Between the two upright walls of a drone's camera pod goes a small level panel, to which the builder ties a warm video transmitter. The walls' inner faces are 14 mm either side of the panel's centre, and each wall is 2 mm thick. Each has a slot 1.48 mm high with straight flanks 20 mm long, centred on the panel. That height suits sheet that measures 1.5 mm: the slots are cut 0.02 mm narrower than each lot of the panel's sheet. Screws draw the walls together against spacers 28 mm long. One spacer, 6 mm across, crosses 16.5 mm ahead of the panel's centre and 2.5 mm above it. The transmitter weighs a few grams and needs moving air. One panel per drone makes 1,000 a year.

The walls can hold this panel by themselves, so it needs no screws. It is routed from 1.5 mm phenolic laminate, which the 1.48 mm slots grip. Such sheet can be a tenth of a millimetre off its nominal thickness, so each lot of panels must go with the walls whose slots were cut to it.

A tab 20 mm long on each side enters the wall and ends 0.1 mm short of its outer face. The shoulders beside the tabs are 28.08 mm apart, 0.08 mm more than the spacers' length, so the walls pinch the panel as their screws tighten. Round reliefs of 0.8 mm radius at the tabs' roots let the shoulders seat against the walls.

The panel is 27 mm long, which leaves about half a millimetre to the spacer in front. Six slots, 19 x 2 mm at 4 mm pitch, let air reach the transmitter and take its ties anywhere along the panel. The bars between them are 2 mm wide, enough for a load of a few grams.

CAD program (CadQuery, mm):

```python
"""Roof: the panel between the pod's walls. x runs across the pod and y forward; z = 0 is the underside, 0.75 mm below the panel's centre."""

import cadquery as cq

SLIP = 0.1  # play between two cut faces
PINCH = 0.04  # a plate's edge stands so far proud of the face that screws draw onto it
OUTSIDE_R = 0.5
RELIEF_R = 0.8  # in the corners of a notch or beside a tab
POD_W = 28  # standard FPV camera body, 28 x 28
SIDE_T = 2
PANEL_T = 1.5
PANEL_HALF = POD_W / 2 + PINCH  # the standoff screws draw the pod's sides onto the shoulders
TAB_END = POD_W / 2 + SIDE_T - SLIP
ROOF_L, ROOF_TAB = 27, 20
VENTS, VENT_PITCH, VENT = 6, 4, (19, 2)

# right half of the outline, anticlockwise, with the reliefs beside the tab
outline = (
    cq.Workplane("XY")
    .moveTo(0, -ROOF_L / 2)
    .lineTo(PANEL_HALF - OUTSIDE_R, -ROOF_L / 2)
    .tangentArcPoint((OUTSIDE_R, OUTSIDE_R))
    .lineTo(PANEL_HALF, -ROOF_TAB / 2 - 2 * RELIEF_R)
    .threePointArc((PANEL_HALF - RELIEF_R, -ROOF_TAB / 2 - RELIEF_R), (PANEL_HALF, -ROOF_TAB / 2))
    .lineTo(TAB_END - OUTSIDE_R, -ROOF_TAB / 2)
    .tangentArcPoint((OUTSIDE_R, OUTSIDE_R))
    .lineTo(TAB_END, ROOF_TAB / 2 - OUTSIDE_R)
    .tangentArcPoint((-OUTSIDE_R, OUTSIDE_R))
    .lineTo(PANEL_HALF, ROOF_TAB / 2)
    .threePointArc((PANEL_HALF - RELIEF_R, ROOF_TAB / 2 + RELIEF_R), (PANEL_HALF, ROOF_TAB / 2 + 2 * RELIEF_R))
    .lineTo(PANEL_HALF, ROOF_L / 2 - OUTSIDE_R)
    .tangentArcPoint((-OUTSIDE_R, OUTSIDE_R))
    .lineTo(0, ROOF_L / 2)
    .mirrorY()
)
roof = (
    outline.extrude(PANEL_T)
    .rarray(1, VENT_PITCH, 1, VENTS)
    .slot2D(*VENT)
    .cutThruAll()
)

result = roof
```
